Each suction pad hangs on a 60 mm square tube and must tilt a little to settle on the glass. Design the piece between pad and tube.

An M12 bolt crosses the tube through its centre, 44 mm behind the pad's back. The pad has four M6 threads, at 12 mm either side of the tube's centreline and 40 mm either side of the bolt's. A rubber cushion, 44 mm square and 12 mm thick, goes between this piece and the tube and should be squeezed by 2 mm, so that the pad sits square when free. A valve beside the tube leaves 45 mm of room on each side of the centreline.

If one vacuum circuit fails with a pane lying flat, a pad carries 2.9 kN straight off the tube. Wet sites; 1,200 a year.

A channel that straddles the tube gives the bolt two supports and the cushion a floor. I cut and bend it from 4 mm S235 sheet and paint it against rust; two bends are quick even at 1,200 a year.

Inside it is 61 mm wide, half a millimetre clear of the tube on each side, so it can tilt. Outside it is 69 mm, well inside the room beside the valve. The bolt's 13 mm holes lie 44 mm from the back. The tube's face then stands 44 − 30 − 4 = 10 mm from the floor, which squeezes the 12 mm cushion by 2.

The channel is 110 mm long to take the four M6 screws. The squeezed cushion pushes the pad off the tube too: in rubber of 50 Shore A, about 5 MPa stiff in this shape, 44 × 44 × 5 × 2 / 12 = 1.6 kN. With the 2.9 kN each leg pulls 2.25 kN, 20.5 mm from the nearest screws: 46 N·m, about 180 MPa in the floor across the screw holes, under the 235 MPa at which S235 yields. The legs run 22 mm past the bolt's centre, so the holes have metal behind them.

CAD program (build123d, mm):

```python
"""Pad bracket. Its back lies on the pad plate, at z = 0."""

from math import atan2, cos, degrees, radians, sin, tan
from build123d import *

TUBE = (60, 60, 4)
END_PLAY = 0.5
BRACKET_L = 110
BRACKET_T = 4
CUSHION = (44, 12)
CUSHION_SQUEEZE = 2
BRACKET_HALF = TUBE[0] / 2 + END_PLAY + BRACKET_T
PAD_SCREWS = [(x, y) for x in (-12, 12) for y in (-40, 40)]
PAD_BACK = TUBE[1] + CUSHION[1] - CUSHION_SQUEEZE + BRACKET_T
X = Vector(1, 0, 0)


def polar(r, angle, centre=(0, 0)):
    return centre[0] + r * cos(radians(angle)), centre[1] + r * sin(radians(angle))


def bearing_of(a, b):
    return degrees(atan2(b[1] - a[1], b[0] - a[0]))


def upward(sides):
    face = Face(Wire(sides))
    return face if face.normal_at().Z > 0 else -face


def outline(*corners):
    """A sketch through corners (x, y) or (x, y, radius)."""
    points, turns = [Vector(*c[:2]) for c in corners], []
    for k, (corner, p) in enumerate(zip(corners, points)):
        a, b = (points[k - 1] - p).normalized(), (points[(k + 1) % len(points)] - p).normalized()
        r, half = corner[2] if len(corner) > 2 else 0, radians(a.get_angle(b)) / 2
        turns.append((p + a * (r / tan(half)), p + (a + b).normalized() * (r / sin(half) - r), p + b * (r / tan(half))) if r else (p,))
    sides = []
    for turn, following in zip(turns, turns[1:] + turns[:1]):
        if len(turn) == 3:
            sides.append(Edge.make_three_point_arc(*turn))
        if (turn[-1] - following[0]).length > 1e-6:
            sides.append(Edge.make_line(turn[-1], following[0]))
    return upward(sides)


def strip(line, t, r):
    """The section of a bent sheet: its outside runs along line and turns right, r is the inside radius."""
    ways = [bearing_of(a, b) for a, b in zip(line, line[1:])]
    inside = [polar(t, ways[0] - 90, line[0])]
    for p, a, b in zip(line[1:], ways, ways[1:]):
        turn = (a - b) % 360
        inside.append((*polar(t / cos(radians(turn / 2)), a - 90 - turn / 2, p), r))
    return outline(line[0], *[(*p, r + t) for p in line[1:-1]], line[-1], polar(t, ways[-1] - 90, line[-1]), *inside[::-1])


def holes(d, *points):
    """Through holes along z."""
    with Locations(*[tuple(p) for p in points]):
        Hole(d / 2, 1000)


def bore(d, start, way, depth):
    add(Solid.make_cylinder(d / 2, depth, Plane(start, z_dir=way)), mode=Mode.SUBTRACT)


def cross_hole(d, centre, way, across):
    bore(d, Vector(centre) - way * (across / 2), way, across)


BRACKET_BOLT = TUBE[1] / 2 - PAD_BACK

half, end = BRACKET_HALF, BRACKET_BOLT - 22
with BuildPart() as p:
    extrude(Plane.XZ * strip([(-half, end), (-half, 0), (half, 0), (half, end)], BRACKET_T, BRACKET_T), BRACKET_L / 2, both=True)
    holes(6.6, *PAD_SCREWS)
    cross_hole(13, (0, 0, BRACKET_BOLT), X, 2 * half)

result = p.part
```
